Design the plate that hangs a tilt motor beside its pedestal and keeps the pedestal's bearing in. Datum: the tilt axis on the pedestal's outer face; y towards the rear, z up, in mm.

The pedestal is 44 wide and rises to z 27. It has M5 threads, 10 deep, at y ±14, z -22. A bearing, 30 across, lies flush in its face; only the outer ring may be touched. A 16 mm spacer turns on the axis.

The motor is a NEMA 23 (56.4 square, holes 47.14, pilot 38.1), on the plate's inner side, with its centre at y -86.2, z -18.5. It must shift 1.5 either way to tension a toothed belt from its own pulley, pitch diameter 14.3, to one of 57.3 on the tilt axis, whose 33 mm hub turns 6 outside the pedestal's face. Belt pull peaks at 168 N and the motor weighs 0.7 kg. The unit's base lies at z -50. 500 a year.

One flat plate can do both jobs, so this is 5 mm 6061-T6, laser-cut and tumbled, with no machining.

A 24 mm hole on the axis overlaps the 30 mm bearing by 3 mm all round. That keeps the outer ring in, and leaves 4 mm around the 16 mm spacer.

The motor's pilot and its four M4 holes are slots with 3 mm of travel along y. The pulleys' centres lie 12° off that line, so nearly all the movement tightens the belt.

The outline leaves about 3 mm around the motor and 2 mm around the pedestal's sides, with 6 mm corner radii. Its lower edge is at z -49.5, which clears the base by only 0.5 mm. Two 5.5 mm holes take the M5 screws. The belt's pull is worst in its upper run, which climbs at 26° and passes 57.3/2 + 22 × cos 26° = 48.4 mm from the point midway between them, so its twist puts 168 × 48.4/28 = 290 N on each.

The part in build123d (millimetres):

```python
"""Side plate. The origin is the brief's datum; x here is the brief's y, y is its z, and z points out from the pedestal's face."""

import math
from build123d import *

CLEAR = {2: 2.4, 2.5: 2.9, 3: 3.4, 4: 4.5, 5: 5.5, 6: 6.6}  # clearance holes
MOTOR_S = 56.4
MOTOR_HOLES = 47.14
MOTOR_PILOT = 38.1
RETAINER_HOLE = 24
PEDESTAL_W = 44
PEDESTAL_TOP = 27
SIDE_T, SIDE_SCREWS = 5, [(-14, -22), (14, -22)]
A_CENTRES = 88.12
A_MOTOR_DROP = 18.5
A_MOTOR_Y = -math.sqrt(A_CENTRES**2 - A_MOTOR_DROP**2)
TENSION = 3  # the motor's travel along its slots
UP = (0, 0, 1)
SIDES = (-1, 1)


def corners(a, b):
    return [(sx * a / 2, sy * b / 2) for sx in SIDES for sy in SIDES]


def motor_slots(centre):
    """A NEMA 23 face that slides along x, to tighten a belt."""
    with BuildSketch() as slots:
        with Locations(centre):
            SlotCenterToCenter(TENSION, MOTOR_PILOT + 0.5)
            with Locations(*corners(MOTOR_HOLES, MOTOR_HOLES)):
                SlotCenterToCenter(TENSION, CLEAR[4])
    return slots.sketch


def side_plate_outline():
    w, m = PEDESTAL_W / 2 + 2, MOTOR_S / 2 + 2.8
    low, high = -A_MOTOR_DROP - m, -A_MOTOR_DROP + m
    with BuildSketch() as outline:
        Polygon((w, PEDESTAL_TOP), (-w, PEDESTAL_TOP), (A_MOTOR_Y + m, high), (A_MOTOR_Y - m - TENSION / 2, high), (A_MOTOR_Y - m - TENSION / 2, low), (w, low), align=None)
        fillet(outline.vertices(), 6)
    return outline.sketch


outline, slots = side_plate_outline(), motor_slots((A_MOTOR_Y, -A_MOTOR_DROP))
with BuildPart() as plate:
    extrude(outline, amount=SIDE_T, dir=UP)
    extrude(slots, amount=SIDE_T, dir=UP, mode=Mode.SUBTRACT)
    Hole(RETAINER_HOLE / 2)  # its rim keeps the bearing in
    with Locations(*SIDE_SCREWS):
        Hole(CLEAR[5] / 2)

result = plate.part
```
